A pair of arms lifts a 279 g calibration weight off its seat inside a balance and later sets it down again. Please design one arm that serves on both sides; we need 8,000 a year.

Measure from the pivot's axis, with the weight parked. Two shafts join the arms: the pivot itself, and a follower shaft 28 mm behind it at the same height. Both end in 4.03 mm spigots, 3 mm long, with shoulders 17.2 mm from the middle plane. A cam lowers the follower by 1.5 mm.

The weight's flat underside lies 8 mm above the pivot. Each arm carries it in two 60 degree conical pockets, 9 mm wide at the mouth, 80 and 112 mm behind the pivot and 18.7 mm from the middle plane. The weight drops 2 mm onto its seat, and the arms must then come free.

On the left, a switch plunger 20 mm below the pivot faces forward. It is pressed in to 3 mm behind the pivot's axis when parked.

Weight, spring and arms together load the pair with 7.5 N at the weight.

Everything the arm touches lies in one plane, so it is a flat profile, laser-cut from 3 mm stainless 304. It needs no bend, and the same piece fits left and right. Only the left arm uses its switch leg.

The two holes are 4.00 mm, reamed after cutting. The spigots press in with 0.03 mm of interference and stop at their shoulders, which sets the arms' spacing.

The beam is 10 mm high. Each arm carries 3.75 N at 96 mm, so the follower's hole sees 3.75 x 68 = 255 N mm. Over the 47 mm³ left beside the hole that is about 5 MPa. The height serves stiffness, and its top stays 3 mm below the parked weight.

Two fingers, 4 mm wide with round ends, reach 4.8 mm into the pockets, where their edges meet the cones and centre the weight. The nearer finger drops 1.5 x 80 / 28 = 4.3 mm, 2.3 mm more than the weight, and so comes free.

The leg is 6 mm wide, which puts its rear edge 3 mm behind the pivot, at the plunger.

CAD program (build123d, mm):

```python
"""Lift arm."""

from math import hypot, radians, sin, tan
from build123d import *

PAD_Z = 17
CELL_H = 24
CELL_STEP = 1.5
CELL_Z = PAD_Z + CELL_STEP
CELL_TOP = CELL_Z + CELL_H
CARRIER_Z = CELL_TOP + CELL_STEP
CARRIER_T = 8
CARRIER_TOP = CARRIER_Z + CARRIER_T
SEAT_T = 2
WEIGHT_LIFT = 2
POCKET_D = 9
POCKET_ANGLE = 60
POCKET_Y = 16
WEIGHT_Z = CARRIER_TOP + SEAT_T + WEIGHT_LIFT
PIVOT_Y = -96
PIVOT_Z = 48
CAM_Y = -68
SPIGOT_D = 4
ARM_T = 3
ARM_H = 10
ARM_TIP_R = 2
ARM_LEG = 22
ARM_LEG_W = 6


def arm_plan():
    """The lift arm about its pivot: a beam, two tips that sit in the weight's cones, and a leg that presses the position switch."""
    reaches, half = [s * POCKET_Y - PIVOT_Y for s in (-1, 1)], radians(POCKET_ANGLE / 2)
    tip = WEIGHT_Z - PIVOT_Z + POCKET_D / 2 / tan(half) - hypot(ARM_TIP_R, ARM_T / 2) / sin(half)
    with BuildSketch(mode=Mode.PRIVATE) as plan:
        beam = reaches[1] + 2 * ARM_TIP_R
        SlotCenterPoint((beam / 2, 0), (beam, 0), ARM_H)
        for reach in reaches:
            SlotCenterPoint((reach, tip / 2), (reach, tip), 2 * ARM_TIP_R)
        SlotCenterPoint((0, -ARM_LEG / 2), (0, -ARM_LEG), ARM_LEG_W)
        roots = [(reach + s * ARM_TIP_R, ARM_H / 2) for reach in reaches for s in (-1, 1)]
        for corner in (*roots, (ARM_LEG_W / 2, -ARM_H / 2), (-ARM_LEG_W / 2, -ARM_H / 2)):
            fillet(plan.vertices().sort_by_distance(corner)[0], 1.5)
    return plan.sketch


with BuildPart() as arm:
    extrude(arm_plan(), amount=ARM_T)
    with Locations((0, 0), (CAM_Y - PIVOT_Y, 0)):
        Hole(SPIGOT_D / 2)

result = arm.part
```
